- When a breaker pole interrupts a fault of up to 100 kA at 240 V, hot gas leaves its arc chamber at the end. This part stands across that end. It must let the gas out but break up the jet and hold back hot particles.
- The chamber is 22.2 mm across and 27 mm along the stack of arc plates, narrowing to 26.8 mm at its side walls.
- The gas pushes the part against a ledge 3 mm wide on both sides and at the fixed-contact end. The fourth edge has no ledge.
- The opening inside the ledge is 24 × 16.2 mm. Behind it is a gap 1.8 mm deep, in which the gas turns into an outlet of 7 × 16.2 mm beside the fourth edge.
- The chute's side pieces end 1.5 mm in front of the ledge.
- It is laid in sideways while the pole's housing is open.
- It must insulate and must not leave a conducting track.
- 360,000 a year.

This is a perforated insulating wall that meets an arc's gas only briefly. Vulcanised fibre suits that: under an arc its surface gives off gas rather than forming a conducting char. It comes as sheet, so a steel-rule die cuts outline and holes in one stroke with a cheap tool.

The sheet is 1 mm thick, in a space of 1.5 mm. The outline is 26.3 × 21.6 mm. That leaves 0.5 mm where the chamber narrows to 26.8 mm, and 0.6 mm across. A steel-rule die holds about ±0.2 mm, and fibre swells by a tenth or two in damp air, so the largest piece still has 0.1 mm of room in length and 0.2 mm across. An outline of 26.7 × 22 mm would have no more than that before tolerance and swelling, and some pieces would jam or keep the housing from closing. The slit that the smallest piece can leave along the fourth edge stays under 1 mm, much narrower than the holes.

Twelve 3 mm holes give 12 × 7.07 = 85 mm² of passage. The outlet behind has 7 × 16.2 = 113 mm², but only one row of three holes, 21 mm², faces it. The gas from the other nine, 64 mm², must first pass along the gap behind the sheet, which has 1.8 × 16.2 = 29 mm². So the way out is about 21 + 29 = 50 mm². The gap limits the gas from the nine holes; at the outlet the three holes themselves are the limit. Whether 50 mm² is enough, the breaker's short-circuit test must show. The holes stand in four rows of three, all within the opening inside the ledge, so none is blocked. If the piece lies off centre, the ledge may cover one row by a few tenths of a millimetre, which does no harm. At least 2.9 mm of fibre remains between holes and 2.8 mm at the edges, three of which rest on the ledge.

The pattern is symmetrical, so either face may point to the arc.

The part in FreeCAD (millimetres):

```python
"""Vent baffle."""

import FreeCAD as App
import Part
from FreeCAD import Vector

FIT = 0.3  # on each side, for the die's tolerance and swelling in damp air
CHUTE_HALF = 11.1
CHAMBER = (22, 40.3, -4.5, 22.5)

length = CHAMBER[3] - CHAMBER[2] - 0.7  # the chamber is 0.2 narrower at its side walls
width = 2 * (CHUTE_HALF - FIT)

baffle = Part.makeBox(length, width, 1, Vector(-length / 2, -width / 2, 0))
holes = [
    Part.makeCylinder(1.5, 3, Vector((i - 1.5) * 5.9, (j - 1) * 6.3, -1))
    for i in range(4)
    for j in range(3)
]
baffle = baffle.cut(holes)

result = baffle
Part.show(result)
```
